Please design the corner upright of the cage that guards a mine rover's front. Two are needed each year, one left and one right; one design should serve both.

Heights are from its foot, which stands on a 20 mm square cross bar. A top bar lies across its upper end at 320 mm, with a 5.5 mm hole over the upright's axis that is reached from above. At 200 mm the end of a 20 mm square middle bar butts against the inner face; it has an M5 thread in its centre and carries a 1.1 kg scanner. At 110 mm a guard bar, also 20 mm square, butts against the front face. A computer's front stands 10 mm behind the upright's axis.

When the rover drives against a wall, its tyres push with 1,100 N, shared by four guard bars: 275 N on this one. Brackets may sit in the corners at the foot and above the guard bar. Expect mud and knocks.

With a computer 10 mm behind the axis, a 20 mm square section is the most that fits. Slotted 6063 profile suits it: the brackets at foot and guard bar hold in its grooves by sliding nuts, so neither needs a hole.

The length is 320 mm, from cross bar to top bar. Only the upper end is tapped, M5 in the core, for the screw that comes down through the top bar. The foot stands on its neighbour and is held by its corner bracket.

The middle bar is drawn on by one screw from outside, 200 mm up. Its head passes through a 10 mm bore and bears on the core, 6.2 mm below the surface, so nothing sticks out. The profile is symmetrical, so turning it half round makes the other side's upright.

Held at both ends, it sees 275 × 110 × 210 / 320 = 19.9 N·m at the guard bar. With a section modulus of about 0.75 cm³ that is 26 MPa.

The model, in OpenSCAD:

```openscad
// Cage upright.

$fn = 96;

eps = 0.01;

// 20 mm profile
side = 20;
gap = 5.3;
lip = 1.8;
wide = 5.6;
deep = 6.2;
core = 4.2;
m = 5;

clear_m5 = 5.5;
head_bore = 10;  // a frame screw's head goes through the lips of the groove, and bears on the profile's core
cage_z0 = 230;
cage_mid_z = 440;
cage_z1 = 570;

length = cage_z1 - cage_z0 - 20;
head_z = cage_mid_z - cage_z0 - 10;

module groove() {
    half = side / 2;
    knee = wide + 0.065 * side;
    root = wide - (knee - (half - deep));
    points = [
        [gap / 2, half + eps],
        [gap / 2, half - lip],
        [wide, half - lip],
        [wide, knee],
        [root, half - deep]
    ];
    polygon([
        each points,
        for (i = [len(points) - 1 : -1 : 0]) [-points[i].x, points[i].y]
    ]);
}

module profile_outline() {
    flat = side - 2 * 0.06 * side;
    difference() {
        hull() {
            square([side, flat], center = true);
            square([flat, side], center = true);
        }
        for (a = [0, 90, 180, 270])
            rotate(a) groove();
    }
}

// Goes down from z = 0, and opens the face there.
module hole(d, depth) {
    translate([0, 0, -depth])
        cylinder(d = d, h = depth + eps);
}

difference() {
    linear_extrude(length) profile_outline();

    translate([0, 0, -eps])
        cylinder(d = core, h = length + 2 * eps);

    translate([0, 0, length])
        hole(m, 3 * m);

    translate([side / 2, 0, head_z])
        rotate([0, 90, 0]) {
            hole(clear_m5, side + eps);
            hole(head_bore, deep);
        }
}
```
